- Four of these carry a locker's floor above the cross tubes of its cart.
- Distance from the tube's top to the floor's underside: 79.75 mm.
- Cross tube: steel, 31.75 mm wide, 1.5 mm wall, with a hole for an M6 x 16 screw that comes up from inside it.
- Floor: 2.28 mm aluminium sheet, held by an M6 x 16 screw from above.
- The four stand 270 mm apart across the cart and 280 mm along it.
- Load: a laden locker of up to 43 kg. A 75 N lean, about 0.6 m above the floor, adds some 90 N up or down on each and a side force of 19 N.
- Drinks may run down it.
- 800 a year.

With its length set by the gap, what remains to choose is the section and the threads. I take 19.05 mm round bar in 6061-T6, faced to 79.75 mm and tapped M6 at both ends. It needs no coating indoors.

The loads are small. A quarter of the locker is about 105 N, and with the lean just under 200 N; over 285 mm² that is less than 1 MPa, and the side force adds 19 N x 80 mm / 679 mm³ = 2 MPa in bending. The diameter is there for the seats. A broad foot spreads the load on the tube's 1.5 mm wall and the thin floor, and keeps the post from rocking when someone leans on the locker. It still fits on the flat of the 31.75 mm tube.

The threads are 18 mm deep. The lower screw reaches 14.5 mm in and the upper one 13.7 mm, so neither bottoms, and 38 mm of solid bar stay between the drilled holes. The ends are alike, so it fits either way up.

CAD program (CadQuery, mm):

```python
"""Floor spacer."""

import cadquery as cq

LINER = 1.52
FLOOR_T = 2.28
LIFT_TOP = 372
BEARER = (372, 31.75, 44.45)
BEARER_TOP = LIFT_TOP + LINER + BEARER[2]
CAB_FLOOR = 500

SPACER_L = CAB_FLOOR - FLOOR_T - BEARER_TOP
SPACER_D = 19.05
SPACER_TAP = 18


def blind_threads(places, size, depth):
    """Threads and the drilled holes beyond them; each place's z points out of the piece."""
    return places.cboreHole({4: 3.3, 5: 4.2, 6: 5}[size], size, depth, depth + 3)


spacer = cq.Workplane("XY").circle(SPACER_D / 2).extrude(SPACER_L)
spacer = blind_threads(spacer.faces(">Z").workplane(), 6, SPACER_TAP)
spacer = blind_threads(spacer.faces("<Z").workplane(), 6, SPACER_TAP)

result = spacer
```
